- Stiffens the corner between a level tray and an upright back plate; an X-ray detector hangs under the tray.
- Datum: the corner where tray top and back plate meet.
- Tray: 15 mm thick, M6 screws from below at 35 and 90 mm from the corner.
- Back plate: 20 mm thick, M5 screws from behind at 22 and 48 mm up.
- Detector and grid: 20.6 kg, centred 220 mm in front of the back plate. The tray with its covers and bumpers adds about 11 kg, centred about 205 mm in front. The whole head is tilted to either side in use, so the load reverses.
- Two are fitted, 182 mm apart.
- A cover begins 106 mm above the tray.
- Make 600 a year.

Detector and grid bend the corner with 20.6 × 9.81 × 0.22 = 44 N m, and the tray with its covers and bumpers adds 11 × 9.81 × 0.205 = 22 N m. That makes 66 N m, or 33 N m for each of the two. A flat triangular plate on edge is stiff in just that direction.

It is milled from 12 mm aluminium tooling plate. The thickness is twice the M6 diameter, so the threads can run into its edges. It reaches 106 mm along the tray and 86 mm up the back, past both pairs of screws and under the cover.

The sloping side doesn't run to a point. The front end stays 24 mm high and the top 14 mm wide, so there is metal round the outer threads. The upper M5 screw sees about 33 / 0.048 = 690 N. Screws on both faces hold when the load reverses.

The part in build123d (millimetres):

```python
"""Gusset, centred on x = 0. The corner of tray top and back plate lies at y = 220, z = 90; the tray runs from it toward -y, the back plate toward +z."""

import math
from collections import namedtuple
from functools import cache
from build123d import *

ADD = Mode.ADD
CUT = Mode.SUBTRACT
X, Y, Z = Vector(1, 0, 0), Vector(0, 1, 0), Vector(0, 0, 1)
SIDE = Plane(origin=(0, 0, 0), x_dir=Y, z_dir=X)  # sketches in y and z; its normal is +x


def at(x, y, z, way=Z):
    """A place whose z axis points along way."""
    way = Vector(way).normalized()
    across = X if abs(way.X) < 0.9 else Y
    return Plane(origin=(x, y, z), x_dir=across - way * across.dot(way), z_dir=way).location


def rod(places, diameter, z0, z1, mode=ADD):
    """A cylinder along the z axis of each place."""
    one = Solid.make_cylinder(diameter / 2, abs(z1 - z0), Plane((0, 0, min(z0, z1))))
    add([one.moved(p) for p in (places if isinstance(places, list) else [places])], mode=mode)


def bore(places, diameter, z0, z1):
    rod(places, diameter, z0, z1, CUT)


def figure(corners, inset=0.0):
    """A wire through corners (u, v) or (u, v, radius), counter-clockwise, with its sides moved in by inset."""
    edges, ends = [], []
    for before, corner, after in zip(corners[-1:] + corners[:-1], corners, corners[1:] + corners[:1]):
        p = Vector(*corner[:2])
        a, b = (p - Vector(*before[:2])).normalized(), (Vector(*after[:2]) - p).normalized()
        turn = math.atan2(a.cross(b).Z, a.dot(b))
        left = Z.cross(a + b).normalized()
        p += left * (inset / math.cos(turn / 2))
        radius = corner[2] - math.copysign(1, turn) * inset if len(corner) > 2 and corner[2] else 0
        lead = radius * abs(math.tan(turn / 2))
        ends.append((p - a * lead, p + left * math.copysign(radius / math.cos(turn / 2) - radius, turn), p + b * lead))
    for (start, middle, end), following in zip(ends, ends[1:] + ends[:1]):
        if (end - start).length > 1e-6:
            edges.append(Edge.make_three_point_arc(start, middle, end))
        if (following[0] - end).length > 1e-6:
            edges.append(Edge.make_line(end, following[0]))
    return Wire(edges)


def prism(corners, plane, w0, w1, inset=0.0):
    return Solid.extrude(plane.offset(w0) * Face(figure(corners, inset)), plane.z_dir * (w1 - w0))


def slab(corners, plane, w0, w1, mode=ADD):
    add(prism(corners, plane, w0, w1), mode=mode)


FLAT = "ISO10642"
POST = "standoff"
PITCH = {3: 0.5, 4: 0.7, 5: 0.8, 6: 1, 8: 1.25, 10: 1.5, 12: 1.75, 16: 2}
STUD = 8  # length of a standoff's thread
Bolts = namedtuple("Bolts", "kind d length grip places sunk", defaults=[0])


def reach(bolts):
    """How far below each place the thread is cut."""
    return math.ceil((STUD if bolts.kind == POST else bolts.sunk + bolts.length) + 1.5 * PITCH[bolts.d])


def tapped(*patterns, through=0):
    """Threads at their major diameter; through is the thickness of a wall that they pass."""
    for b in patterns:
        bore(b.places, b.d, -b.grip, -b.grip - through if through else -reach(b))


Guide = namedtuple("Guide", "rail rail_high high wide long across along rail_screw block_screw pitch hole recess sunk")
GUIDE_20 = Guide(20, 17.5, 30, 44, 77, 32, 36, 5, 5, 60, 6, 9.5, 8.5)  # HGH20CA, on balls
END_NEAR = 290
LIFT_X = 45
LIFT_PLATE_T = 20
LIFT_Y = END_NEAR - LIFT_PLATE_T
SLED_Y = LIFT_Y - GUIDE_20.high
SLED_FRONT = SLED_Y - 20
TRAY_Z = 75
TRAY_TOP = 90
GUSSET_XS, GUSSET_T = (LIFT_X - 91, LIFT_X + 91), 12
GUSSET_BOLTS = Bolts(FLAT, 6, 30, TRAY_TOP - TRAY_Z, [at(x, y, TRAY_Z, -Z) for x in GUSSET_XS for y in (130, 185)])
GUSSET_BACK_BOLTS = Bolts(FLAT, 5, 30, 20, [at(x, SLED_Y, z, Y) for x in GUSSET_XS for z in (112, 138)])


@cache
def make_gusset():
    with BuildPart() as gusset:
        slab([(114, TRAY_TOP), (SLED_FRONT, TRAY_TOP), (SLED_FRONT, 176), (206, 176), (114, 114)], SIDE, -GUSSET_T / 2, GUSSET_T / 2)
        tapped(*(b._replace(places=[Pos(-GUSSET_XS[0], 0) * p for p in b.places[:2]]) for b in (GUSSET_BOLTS, GUSSET_BACK_BOLTS)))
    return gusset.part


result = make_gusset()
```
